Job: pass a small gear motor's torque to the wheel gear of a floor robot, two per robot, 100,000 a year.

Distances run from the motor's front face. A 4 mm boss stands 0.7 mm out from it. The shaft is 3 mm, 2.5 mm over its single flat, and ends at 10 mm. The mating gear is PA6 with 28 teeth, module 0.6, 25° pressure angle, on centres of 15 mm; its teeth span 4.5 to 9.5 mm. A fixed plastic wall crosses the shaft's line at 10.5 mm.

With the wheel stalled, the shaft gives 0.063 N m in either direction, and it reverses often. The pinion is pushed on by hand press before the motor goes in. There is no room for a screw or a clip, and nobody will reach it afterwards.

The centres and the 28-tooth mate fix 22 teeth, 14.4 mm over the tips. Acetal is slippery, and it pairs well with a nylon gear. The piece is moulded with the teeth in one half.

The bore copies the shaft's D section 0.08 mm tighter, so the flat carries the torque and the press fit only holds the pinion in place. If it ever creeps outward, the wall stops it after 1 mm, with 4 of the 5 mm of tooth still in mesh.

A 6 mm hub reaches 1.3 mm toward the motor and lengthens the grip on the shaft. Its mouth is round with a lead-in, so the shaft finds its way before the flat has to line up.

The tooth force at stall is 0.063 / 0.0066 = 9.5 N, about 8 MPa at the root of a 5 mm tooth. A groove 2.5 mm deep between rim and hub thins the piece, but not evenly: the rim is 1.25 mm thick under the teeth and the hub 1.5 mm, while the web is still 2.5 mm, so the teeth can shrink smaller at the motor's end. Make the groove 3.5 mm deep before the mould is cut; that leaves a web of 1.5 mm.

The part in build123d (millimetres):

```python
"""Drive pinion. The shaft's flat carries the torque, and the fixed wall beyond the shaft's end keeps the pinion from walking off.

z = 0 is the end of the teeth nearer the motor, 4.5 mm out from the motor's front face; +z points away from the motor.
"""

from math import acos, copysign, cos, degrees, radians, sin, tan
from build123d import *

DRAFT = 1
LEAD_IN = 0.3
PRESS_FIT = 0.08
MODULE, BACKLASH, PRESSURE_ANGLE = 0.6, 0.12, 25
DRIVE_TEETH = 22
GEAR_W = 5
GEAR_HUB_D = 6
GEAR_HUB_L = 1.3
MOTOR_SHAFT_D = 3
MOTOR_SHAFT_FLAT = 2.5


class Boss(BasePartObject):
    """A drafted boss or core pin from the level root to the level tip, d across at its tip."""

    def __init__(self, d, root, tip, draft=DRAFT, mode=Mode.ADD):
        height = abs(tip - root)
        foot = Plane((0, 0, root), x_dir=(1, 0, 0), z_dir=(0, 0, tip - root))
        super().__init__(Solid.make_cone(d / 2 + height * tan(radians(draft)), d / 2, height, foot), mode=mode)


class Bore(BasePartObject):
    """A cored hole from the level mouth to the level floor, with a lead-in at its mouth."""

    def __init__(self, d, mouth, floor, lead_in=LEAD_IN, draft=0):
        r, way = d / 2, copysign(lead_in, floor - mouth)
        taper = (abs(floor - mouth) - lead_in) * tan(radians(draft))
        with BuildPart() as pin:
            with BuildSketch(Plane.XZ):
                Polygon((0, mouth), (r + lead_in, mouth), (r, mouth + way), (r - taper, floor), (0, floor), align=None)
            revolve(axis=Axis.Z)
        super().__init__(pin.part, mode=Mode.SUBTRACT)


class Teeth(BaseSketchObject):
    """The outline of an involute spur gear, with a tooth on its x axis."""

    def __init__(self, teeth, rotation=0, mode=Mode.ADD):
        pitch = MODULE * teeth / 2
        base, tip, root = pitch * cos(radians(PRESSURE_ANGLE)), pitch + MODULE, pitch - 1.25 * MODULE
        involute = lambda r: degrees(tan(acos(min(base / r, 1))) - acos(min(base / r, 1)))
        half = lambda r: 90 / teeth - degrees(BACKLASH / 4 / pitch) + involute(pitch) - involute(r)
        point = lambda r, angle: (r * cos(radians(angle)), r * sin(radians(angle)))
        with BuildSketch() as wheel:
            with BuildLine():
                for middle in (k * 360 / teeth for k in range(teeth)):
                    rise, fall = ([point(r, middle + side * half(r)) for r in (root, pitch, tip)] for side in (-1, 1))
                    ThreePointArc(*rise)
                    ThreePointArc(rise[2], point(tip, middle), fall[2])
                    ThreePointArc(*fall[::-1])
                    ThreePointArc(fall[0], point(root, middle + 180 / teeth), point(root, middle + 360 / teeth - half(root)))
            make_face()
        super().__init__(wheel.sketch, rotation=rotation, mode=mode)


def motor_shaft_section(over=0):
    """The N20 motor's D shaft."""
    with BuildSketch() as section:
        Circle((MOTOR_SHAFT_D + over) / 2)
        with Locations((0, MOTOR_SHAFT_FLAT - (MOTOR_SHAFT_D - over) / 2)):
            Rectangle(MOTOR_SHAFT_D, MOTOR_SHAFT_D, align=(Align.CENTER, Align.MIN), mode=Mode.SUBTRACT)
    return section.sketch


with BuildPart() as pinion:
    with BuildSketch():
        Teeth(DRIVE_TEETH)
    extrude(amount=GEAR_W)
    with BuildSketch(Plane.XY.offset(GEAR_W)):
        Circle(MODULE * DRIVE_TEETH / 2 - 2)
        Circle(GEAR_HUB_D / 2, mode=Mode.SUBTRACT)
    extrude(amount=-GEAR_W / 2, mode=Mode.SUBTRACT)
    Boss(GEAR_HUB_D, 0, -GEAR_HUB_L)
    with BuildSketch():
        add(motor_shaft_section(-PRESS_FIT))
    extrude(amount=GEAR_W, both=True, mode=Mode.SUBTRACT)
    Bore(MOTOR_SHAFT_D - PRESS_FIT, -GEAR_HUB_L, 0.4 - GEAR_HUB_L)

result = pinion.part
```
